This block takes CHF3 from a gas stick through two valves and back: up to 4 bar absolute in at the rear, vacuum out. No threads or rubber in the gas; seals are helium tested. 15 to 50 °C. Millimetres from the top's centre, y rearward:
- Stick, below: foot 28.6 x 105; ports y ±46, bore 4.6, seal counterbore 7.4 x 0.6; M4 bolts x ±10.9, tightened from above.
- Control valve, y −23.5: poppet lapped level with its body, which holds a 21.4 C-ring; ring seat 3 bore, 5 outside; M3 at ±10/±11 from its axis.
- Pressure transducer, y 1.5, over 2 to 3 cm³: flange 16.9 x 2.1, C-ring 14.6 x 1 crushed; M3 at ±8.5/±6.2.
- Shut-off, y 25: bellows 8 across, 3.5 cone seat 13 down, same C-ring; M3 at ±8.5/±8.5.
- Thermistor 2.4 x 10 at 4.2/−8.3.
- Frame: M2.5 at y ±44.4, pulling 380 N each.

4,000 a year.

Gas may touch no thread or rubber, so I mill one block of 316L, 25.4 mm high, and electropolish it. Each of the four slanted 2.5 mm passages is drilled through a port or the transducer's bore, so no drilling needs closing. The port drillings cross the port's axis 0.8 mm above the foot's face, which keeps the drill clear of the seal's face. All threads lie outside the C-rings.

A 12 mm bore, 20 mm deep, makes about 2.6 cm³ with its passages. Below its drill point 3.2 mm of steel remain.

The control seat is left standing level with the deck, inside a recess 16 mm wide and 0.5 mm deep. The lapped poppet therefore meets it as the valve is bolted down.

Both C-ring glands are 1 mm deep, the crushed height. A 0.4 mm slot leads helium to the shut-off's ring. The transducer's 2 mm seat leaves its flange 0.1 mm proud for clamping. The thermistor's well passes 1.7 mm from a gas passage.

CAD program (CadQuery, mm):

```python
"""Base."""

from math import cos, radians, sin, tan
import cadquery as cq

PITCH = {2: 0.4, 2.5: 0.45, 3: 0.5, 4: 0.25, 10: 0.75, 12: 1}  # fine from M4 up
CLEAR = {2: 2.2, 2.5: 2.7, 3: 3.4, 4: 4.5}
POINT, RUN_OUT, BREAK = 140, 1.5, 0.3  # drill point, core hole past a thread, broken edge
BASE_W, BASE_L, BASE_H = 28.6, 105, 25.4
PORT_Y, MOUNT_X = 46, 10.9
PORT_D, PORT_DEPTH, PORT_SEAL_D, PORT_SEAL_H = 4.6, 4, 7.4, 0.6
VALVE_Y, VOLUME_Y, SHUTOFF_Y = -23.5, 1.5, 25
SEAT_D, CAVITY_D, CAVITY_H = 5, 16, 0.5
CHAMBER_D, CHAMBER_H, CONE_D = 12, 13, 3.5  # the shut-off's chamber and its 90 degree seat
RISER_D, RISER_OFF, INLET_OFF, PASSAGE_D = 3, 6, 4, 2.5
PORT_SLANT, PORT_CROSS = 45, 0.8  # drillings: lean, and depth on the mouth's axis
FILL_SLANT, FILL_CROSS, DRAIN_SLANT, DRAIN_CROSS = 55, 4, 60, 2.4
VOLUME_D, VOLUME_H = 12, 20  # 2.6 cm3 from seat to seat
RING_H = 1
RING_PLAY = 0.2
BORE_RING_D = 14.6
TEST_W, TEST_H = 2, 0.4  # slot that leads helium to the shut-off's C-ring
BASE_THREAD = 8
BORE_GLAND_D = BORE_RING_D + RING_PLAY
BODY_BOLTS = (20, 22)
BONNET_BOLTS = (17, 17)
CELL_SEAT_D = 17
CELL_SEAT_H = 2
CLAMP_BOLTS = (17, 12.4)
NTC_AT = (4.2, -9.8)
NTC_WELL_D = 2.5
NTC_DEPTH = 12
FOOT_SCREW_Y = 44.4


def corners(size, y=0):
    """The four places of a bolt pattern, going round."""
    return [(i * size[0] / 2, y + j * size[1] / 2) for i, j in ((1, 1), (-1, 1), (-1, -1), (1, -1))]


def drilling(y, z, to_y, slant, rise):
    """Start, way and length of a slanted gas passage that ends at to_y."""
    way = cq.Vector(0, sin(radians(slant)) * (1 if to_y > y else -1), rise * cos(radians(slant)))
    return cq.Vector(0, y, z), way, (to_y - y) / way.y


MOUNT_HOLES = corners((2 * MOUNT_X, 2 * PORT_Y))
VALVE_HOLES, CLAMP_HOLES, BONNET_HOLES = corners(BODY_BOLTS, VALVE_Y), corners(CLAMP_BOLTS, VOLUME_Y), corners(BONNET_BOLTS, SHUTOFF_Y)
PORTS, FEET = [(0, PORT_Y), (0, -PORT_Y)], [(0, FOOT_SCREW_Y), (0, -FOOT_SCREW_Y)]
PASSAGES = [drilling(PORT_Y, PORT_CROSS - BASE_H, SHUTOFF_Y + INLET_OFF, PORT_SLANT, 1),
            drilling(VOLUME_Y, -FILL_CROSS, SHUTOFF_Y, FILL_SLANT, -1),
            drilling(VOLUME_Y, -DRAIN_CROSS, VALVE_Y, DRAIN_SLANT, -1),
            drilling(-PORT_Y, PORT_CROSS - BASE_H, VALVE_Y - RISER_OFF, PORT_SLANT, 1)]
RISERS = [((start + way * length).y, round(1.2 - (start + way * length).z, 1)) for start, way, length in PASSAGES[1:]]  # y, depth


def blind_hole(d, depth):
    """A drilled hole with its point, downward from the origin."""
    tip = depth + d / 2 / tan(radians(POINT / 2))
    section = cq.Workplane("XZ").polyline([(0, 0), (d / 2, 0), (d / 2, -depth), (0, -tip)]).close()
    return section.revolve(360, (0, 0, 0), (0, 1, 0))


def tapped_hole(d, depth):
    thread = cq.Workplane("XY").circle(d / 2).extrude(-depth)
    return thread.union(blind_hole(d - PITCH[d], depth + RUN_OUT))


def countersink(d):
    section = cq.Workplane("XZ").polyline([(0, 0), (d / 2, 0), (0, -d / 2)]).close()
    return section.revolve(360, (0, 0, 0), (0, 1, 0))


def placed(tool, points, plane="XY"):
    """Copies of a tool at the points of a plane."""
    return cq.Workplane(plane).pushPoints(points).eachpoint(lambda loc: tool.val().moved(loc), True)


base = (
    cq.Workplane("XY")
    .rect(BASE_W, BASE_L)
    .extrude(-BASE_H)
    .pushPoints(MOUNT_HOLES)
    .hole(CLEAR[4])
    .faces(">Z")
    .edges()
    .chamfer(BREAK)
)

# the control seat is left standing
base = base.cut(
    cq.Workplane("XY", origin=(0, VALVE_Y, 0)).circle(CAVITY_D / 2).circle(SEAT_D / 2).extrude(-CAVITY_H)
)

base = (
    base.moveTo(0, SHUTOFF_Y).circle(BORE_GLAND_D / 2).cutBlind(-RING_H)
    .moveTo(0, SHUTOFF_Y).circle(CHAMBER_D / 2).cutBlind(-CHAMBER_H)
    .moveTo(0, SHUTOFF_Y).rect(BASE_W, TEST_W).cutBlind(-TEST_H)
    .cut(countersink(CONE_D).translate((0, SHUTOFF_Y, -CHAMBER_H)))
)

# known volume under the transducer
base = (
    base.moveTo(0, VOLUME_Y).circle(CELL_SEAT_D / 2).cutBlind(-CELL_SEAT_H)
    .moveTo(0, VOLUME_Y).circle(BORE_GLAND_D / 2).cutBlind(-(CELL_SEAT_H + RING_H))
    .cut(placed(blind_hole(VOLUME_D, VOLUME_H), [(0, VOLUME_Y)]))
)

underside = cq.Plane(origin=(0, 0, -BASE_H), xDir=(1, 0, 0), normal=(0, 0, -1))
base = (
    base.cut(cq.Workplane(underside).pushPoints(PORTS).circle(PORT_SEAL_D / 2).extrude(-PORT_SEAL_H))
    .cut(placed(blind_hole(PORT_D, PORT_DEPTH), PORTS, underside))
)

for y, depth in RISERS:
    base = base.cut(placed(blind_hole(RISER_D, depth), [(0, y)]))
for start, way, length in PASSAGES:
    base = base.cut(cq.Workplane(obj=cq.Solid.makeCylinder(PASSAGE_D / 2, length, start, way)))

ntc_place = [(NTC_AT[0], VOLUME_Y + NTC_AT[1])]
base = (
    base.cut(placed(tapped_hole(3, BASE_THREAD), VALVE_HOLES + CLAMP_HOLES + BONNET_HOLES))
    .cut(placed(tapped_hole(2.5, BASE_THREAD), FEET))
    .cut(placed(blind_hole(NTC_WELL_D, NTC_DEPTH), ntc_place))
    .cut(placed(countersink(NTC_WELL_D + 2 * BREAK), ntc_place))
)

result = base
```
